- Keeps a 20 g motor from backing out of a gear case. It goes on by hand, without tools, and must stay taut.
- Datum: the motor's axis and its flat rear face; distances run forward.
- On the rear face stands a round boss, 10 mm across and 2.4 mm high.
- The motor is 15.1 mm over two flats, with 2.2 mm corners at the rear. On one flat a brush holder stands 0.7 mm proud, between solder joints 11.8 mm apart.
- The case starts at 13.4 mm and is 17.4 mm over the same two sides. Each side has a hook 4.7 mm wide and 2.4 mm long, lip included. Its holding face is at 19.45 mm, under a lip with a 1.2 mm gap.
- The case widens at 25.1 mm.
- The motor gets warm; indoor use.
- Quantity: 300,000 a year.

A strap that is stretched on by hand has to be soft, so it is plasticised PVC of 85 Shore A, 1 mm thick to slip under the 1.2 mm lips. It is moulded as a U, in the shape in which it lies round the motor. Each mould half forms one leg with its eye, and one slide forms the inside. The soft material strips off without draft.

A 16.2 mm ring with a 10.2 mm hole centres it on the motor's boss. The legs are 8.4 mm wide and pass between the solder joints.

Each eye is 5.4 mm wide for the 4.7 mm hook. The leg widens to 11.4 mm there, which leaves 3 mm of band on either side.

The eyes lie 1 mm short of the hooks, so the plain leg is stretched by that much. The leg over the brush holder is stretched about 1.35 mm. Both legs are equally long, so the strap goes on either way round.

CAD program (FreeCAD, mm):

```python
"""Motor strap. The motor's axis is x and forward is +x; its rear face lies at CAP_X, 50.85 mm behind the origin.
The flats face z, with the brush holder toward -z. The cap is the motor's rear end, the neck the narrow part of the case."""

import math
import FreeCAD as App
import Part
from FreeCAD import Vector

CASE_L, CASE_W, CASE_T = 37, 22.5, 18.8
SHUT_OFF = 3
NOSE_X = CASE_W / 2
SEAT_X = NOSE_X - CASE_L  # the motor's front face bears here
NECK_L = 11.7
NECK_T = 17.4
NECK_END_R = 0.4
NECK_X = SEAT_X - NECK_L
HOOK_X = -31.4
CAN_FLATS = 15.1
CAN_L = 20.1
CAP_L = 5
CAP_R = 2.2
MOTOR_L = CAN_L + CAP_L
HOLDER_H = 0.7
STRAP_T, STRAP_W, STRAP_RING_D, STRAP_HOLE_D = 1, 8.4, 16.2, 10.2
PADDLE_L, PADDLE_W, PADDLE_R = 8.2, 11.4, 0.8
EYE_L, EYE_W, STRAP_CORNER_R = 3.5, 5.4, 0.5
STRAP_PULL = 1  # the plain leg is stretched this much, so its eye is drawn this far into the hook
STRAP_K = 0.5  # a soft strip bends about its middle
CAP_X = SEAT_X - MOTOR_L


def tan(degrees):
    return math.tan(math.radians(degrees))


def polar(radius, angle):
    return Vector(radius * math.cos(angle), 0, radius * math.sin(angle))


STRAP_FLAT = CAN_FLATS / 2 - CAP_R  # the ring lies flat on the cap this far to each side
NECK_EDGE_X = NECK_X + NECK_T / 2 * tan(SHUT_OFF) + NECK_END_R
LEG_RADII = {1: CAP_R, -1: CAP_R + HOLDER_H}  # 1: the plain leg, on the cap's corner; -1: the leg over the brush holder


def leg_way(side):
    """A leg runs taut from its bend to the neck's edge: the angle at which it rises there, and the length of that straight."""
    radius = LEG_RADII[side]
    run, rise = NECK_EDGE_X - CAP_X - radius, NECK_T / 2 - STRAP_T - STRAP_FLAT
    straight = math.sqrt(run**2 + rise**2 - (radius - STRAP_T) ** 2)
    return math.atan2(rise, run) - math.atan2(radius - STRAP_T, straight), straight


def leg_length(side):
    """Along the strip, from the ring's centre to where the leg lies on the neck."""
    slope, straight = leg_way(side)
    return STRAP_FLAT + (math.pi / 2 - slope) * (LEG_RADII[side] + STRAP_K * STRAP_T) + straight + slope * (1 + STRAP_K) * STRAP_T


def leg_line(side, out=0):
    """The inner face of a leg toward +z, seen from its edge: from the ring's centre to the gear case. The line can lie further out."""
    radius, (slope, _) = LEG_RADII[side], leg_way(side)
    bend = Vector(CAP_X + radius, 0, STRAP_FLAT)
    crest = Vector(NECK_EDGE_X, 0, NECK_T / 2 - STRAP_T)
    bend_r, crest_r = radius + out, STRAP_T + out
    start = Vector(CAP_X - out, 0, 0)
    flat_end = Vector(CAP_X - out, 0, STRAP_FLAT)
    knee = bend + polar(bend_r, math.pi / 2 + slope)
    edge = crest + polar(crest_r, math.pi / 2 + slope)
    neck = Vector(NECK_EDGE_X, 0, NECK_T / 2 + out)
    end = Vector(SEAT_X, 0, NECK_T / 2 + out)
    return [
        Part.LineSegment(start, flat_end).toShape(),
        Part.Arc(flat_end, bend + polar(bend_r, (3 * math.pi / 2 + slope) / 2), knee).toShape(),
        Part.LineSegment(knee, edge).toShape(),
        Part.Arc(edge, crest + polar(crest_r, (math.pi + slope) / 2), neck).toShape(),
        Part.LineSegment(neck, end).toShape(),
    ]


def rounded_box(x, length, width, radius):
    """A block from x forward, centred on y, with its upright edges rounded."""
    box = Part.makeBox(length, width, CASE_T, Vector(x, -width / 2, 0))
    return box.makeFillet(radius, [e for e in box.Edges if e.BoundBox.ZLength > CASE_T / 2])


def strap_leg(side):
    """Half of the strap, toward +z. Both legs are equally long, so it goes on either way round; the way over the brush holder stretches the leg there a little more."""
    short = leg_length(side) - leg_length(1)

    inner, outer = leg_line(side), leg_line(side, STRAP_T)
    front = Part.makeLine(Vector(SEAT_X, 0, NECK_T / 2), Vector(SEAT_X, 0, NECK_T / 2 + STRAP_T))
    middle = Part.makeLine(Vector(CAP_X - STRAP_T, 0, 0), Vector(CAP_X, 0, 0))
    profile = Part.Face(Part.Wire(inner + [front] + outer[::-1] + [middle]))
    leg = profile.translated(Vector(0, -STRAP_RING_D, 0)).extrude(Vector(0, 2 * STRAP_RING_D, 0))

    ring_x = CAP_X - STRAP_T
    ring = Part.makeCylinder(STRAP_RING_D / 2, CAP_L, Vector(ring_x, 0, 0), Vector(1, 0, 0))
    band = Part.makeBox(CAP_L, STRAP_W, 2 * CASE_T, Vector(ring_x, -STRAP_W / 2, -CASE_T))
    head = ring.fuse(band).removeSplitter()
    corners = [
        e for e in head.Edges
        if e.BoundBox.XLength > CAP_L / 2
        and isinstance(e.Curve, (Part.Line, Part.LineSegment))
        and abs(e.CenterOfMass.z) < STRAP_RING_D / 2
        and abs(e.CenterOfMass.y) < STRAP_W / 2 + STRAP_T
    ]
    head = head.makeFillet(STRAP_CORNER_R, corners)
    head = head.cut(Part.makeCylinder(STRAP_HOLE_D / 2, CAP_L, Vector(ring_x, 0, 0), Vector(1, 0, 0)))

    paddle = rounded_box(NECK_X - short, PADDLE_L, PADDLE_W, PADDLE_R)
    strip = Part.makeBox(MOTOR_L - NECK_L, STRAP_W, CASE_T, Vector(CAP_X + CAP_L - STRAP_T, -STRAP_W / 2, 0))
    eye = rounded_box(HOOK_X - STRAP_PULL - EYE_L - short, EYE_L, EYE_W, STRAP_CORNER_R)
    tail = paddle.fuse(strip).removeSplitter().cut(eye)

    return leg.common(head.fuse(tail).removeSplitter())


strap = strap_leg(1).fuse(strap_leg(-1).rotated(Vector(0, 0, 0), Vector(1, 0, 0), 180)).removeSplitter()

result = strap
Part.show(result)
```
